- Job: the rear wall of a small satellite's body. It carries the electronics and the battery.
- Datum: y from the middle, z from the telescope's mouth, 86 mm below the deck's underside.
- Side walls: 369 mm apart. M4 screws enter the panel's edges at z 121, 196, 271, 346 and 421; a 5 mm dowel at z 233 on each edge carries shear.
- Deck: M4 screws from outside at y ±60 and ±140, z 91. Top rail: the same at y ±40 and ±120, z 451.
- Three boxes of 0.5 kg, centred at (±100, 371) and (-100, 171), each on M4 screws at ±66, ±60.
- Battery of 2 kg at (100, 151), on M4 screws at ±60, ±40.
- Two 21-way Micro-D sockets at (0, 191) and (0, 231).
- Lifting: M8 eyes on the outside, for a 45 kg satellite.
- Load: 10 g at launch, then vacuum.
- Height available: z 80 to 465.
- 50 a year.

The wall must be light, yet hold threads almost anywhere and screws in its edges. I mill it from 10 mm aluminium 6061 plate. Ten millimetres leaves 2.5 mm on either side of the 5 mm dowels.

Pockets 8 mm deep leave a 2 mm floor and 3 mm ribs on a 40 mm grid. The grid passes through the battery's screws. There the pockets' 8 mm corner radii leave 5.4 mm of metal from the centre of each M4 hole. The boxes' screws miss the crossings by 6 mm, so the grid cells that they touch stay solid. So do the cells at the edge threads, dowels, sockets and lifting points.

The outside stays smooth, with countersunk holes for the deck and rail screws. Four M8 threads take the eyes: two at mid-height near the sides, and one each near the top and bottom.

CAD program (CadQuery, mm):

```python
"""Rear panel."""

import math
import cadquery as cq

PANEL = 10
HALF_W = 184.5
BASE_Z = 86
RAIL_TOP = 456
GRID, RIB, FLOOR, RIM, POCKET_R = 40, 3, 2, 4, 8  # rib grid inside the panel; the battery mounts on its crossings
GRID_Z = 111  # lowest row of crossings on the end panels
SIDE_Z = (84, 458)
EDGE_Y = (-140, -60, 60, 140)
EDGE_Z = (121, 196, 271, 346, 421)
EDGE_DEPTH = 12
SHEAR_PIN = (5, 16)
SHEAR_SEAT = 10.5
REAR_PIN_Z = 233
END_RAIL_Y = (-120, -40, 40, 120)
HOIST_D, HOIST_POINTS = 8, [(-160, 271), (160, 271), (0, 111), (0, 431)]  # threads for lifting eyes in the rear panel
JACK_PITCH = {9: 14.35, 21: 21.97}  # by the number of ways
D_BODY = (-4.35, 6.8, 5)
D_PLAY = 0.2
D_CORNER = 1.6
BOX_LUG = (66, 60)
BOX_AT = {"Power": (100, 371, 0), "Computer": (-100, 371, 0), "Drive": (-100, 171, 180)}  # on the rear panel: y, z, turn
PORT_WAYS = 21
SAFETY_AT, UMBILICAL_AT = (0, 191), (0, 231)
BATTERY_AT = (100, 151)
BATTERY_HOLES = (60, 40)
PITCH = {2: 0.4, 2.5: 0.45, 3: 0.5, 4: 0.7, 5: 0.8, 6: 1.0, 8: 1.25}
CLEAR = {2: 2.4, 2.5: 2.9, 3: 3.4, 4: 4.5, 5: 5.5}
SUNK = 2.24
LEAD_IN = 0.4
PRESS = 0.02


def corners(a, b, at=(0, 0)):
    return [(at[0] + i * a, at[1] + j * b) for i, j in ((-1, -1), (1, -1), (1, 1), (-1, 1))]


def below(points):
    """Points as seen from the outside, where the local y runs down."""
    return [(x, -y) for x, y in points]


def tapped(d, depth, spots):
    """A blind thread, with its core hole three pitches deeper."""
    thread = spots.circle(d / 2).extrude(-depth)
    core = spots.circle((d - PITCH[d]) / 2).extrude(-(depth + 3 * PITCH[d]))
    return thread.union(core)


def rib_grid(us, vs, keep, z0, z1):
    """Pockets between the ribs at us and vs, but for those that come within (u, v, radius) of keep."""
    cells = {}
    for u0, u1 in zip(us, us[1:]):
        for v0, v1 in zip(vs, vs[1:]):
            if all(math.hypot(max(u0 - u, 0, u - u1), max(v0 - v, 0, v - v1)) > r for u, v, r in keep):
                cells.setdefault((u1 - u0 - RIB, v1 - v0 - RIB), []).append(((u0 + u1) / 2, (v0 + v1) / 2))
    return [
        cq.Workplane("XY", origin=(0, 0, z0))
        .pushPoints(middles)
        .placeSketch(cq.Sketch().rect(*size).vertices().fillet(POCKET_R))
        .extrude(z1 - z0)
        for size, middles in cells.items()
    ]


def ribs(low, high, through=0):
    """Rib lines of the grid between two edges, and a rim at each."""
    first = low + RIM - RIB / 2
    last = high - RIM + RIB / 2
    return [first, *(v for k in range(-12, 13) if first + 2.5 * POCKET_R < (v := through + k * GRID) < last - 2.5 * POCKET_R), last]


END_SCREWS, END_RAIL_SCREWS = [(y, BASE_Z + PANEL / 2) for y in EDGE_Y], [(y, RAIL_TOP - PANEL / 2) for y in END_RAIL_Y]
screws = END_SCREWS + END_RAIL_SCREWS
ports = [SAFETY_AT, UMBILICAL_AT]
lugs = [p for y, z, _ in BOX_AT.values() for p in corners(*BOX_LUG, (y, z))]

# Drawn flat: x is the brief's y, and y is its z. Smooth outside (z = 0 here), ribbed inside.
outside = cq.Workplane(cq.Plane(origin=(0, 0, 0), xDir=(1, 0, 0), normal=(0, 0, -1)))
edge = cq.Workplane("YZ", origin=(HALF_W, 0, PANEL / 2))

panel = cq.Workplane("XY", origin=(0, SIDE_Z[0], 0)).box(
    2 * HALF_W, SIDE_Z[1] - SIDE_Z[0], PANEL, centered=(True, False, False)
)

keep = [(s * HALF_W, z, 6) for z in (*EDGE_Z, REAR_PIN_Z) for s in (-1, 1)]
keep += [(u, v, 6) for u, v in screws + ports + HOIST_POINTS] + [(u, v, 4) for u, v in lugs]
for pockets in rib_grid(ribs(-HALF_W, HALF_W), ribs(*SIDE_Z, GRID_Z), keep, FLOOR, PANEL):
    panel = panel.cut(pockets)

# Threads and seats of shear pins in both side edges
threads = tapped(4, EDGE_DEPTH, edge.pushPoints([(z, 0) for z in EDGE_Z]))
pin_seat = edge.center(REAR_PIN_Z, 0).circle((SHEAR_PIN[0] - PRESS) / 2).extrude(-SHEAR_SEAT)
for tool in (threads, pin_seat):
    panel = panel.cut(tool).cut(tool.mirror("YZ"))

# Cut-outs and threads for the Micro-D sockets
pitch = JACK_PITCH[PORT_WAYS]
cut_out = cq.Sketch().rect(pitch + D_BODY[0] + D_PLAY, D_BODY[1] + D_PLAY).vertices().fillet(D_CORNER)
jacks = [(x + s * pitch / 2, y) for x, y in ports for s in (-1, 1)]
panel = panel.cut(outside.pushPoints(below(ports)).placeSketch(cut_out).extrude(-PANEL))
panel = panel.cut(tapped(2, min(PANEL, D_BODY[2]), outside.pushPoints(below(jacks))))

# Through holes, sunk from the outside
for d, sunk_d, points in (
    (CLEAR[4], SUNK * 4, screws),
    (4, 4 + 2 * LEAD_IN, lugs + corners(*BATTERY_HOLES, BATTERY_AT)),
    (HOIST_D, HOIST_D + 2 * LEAD_IN, HOIST_POINTS),
):
    panel = panel.copyWorkplane(outside).pushPoints(below(points)).cskHole(d, sunk_d, 90)

result = panel
```
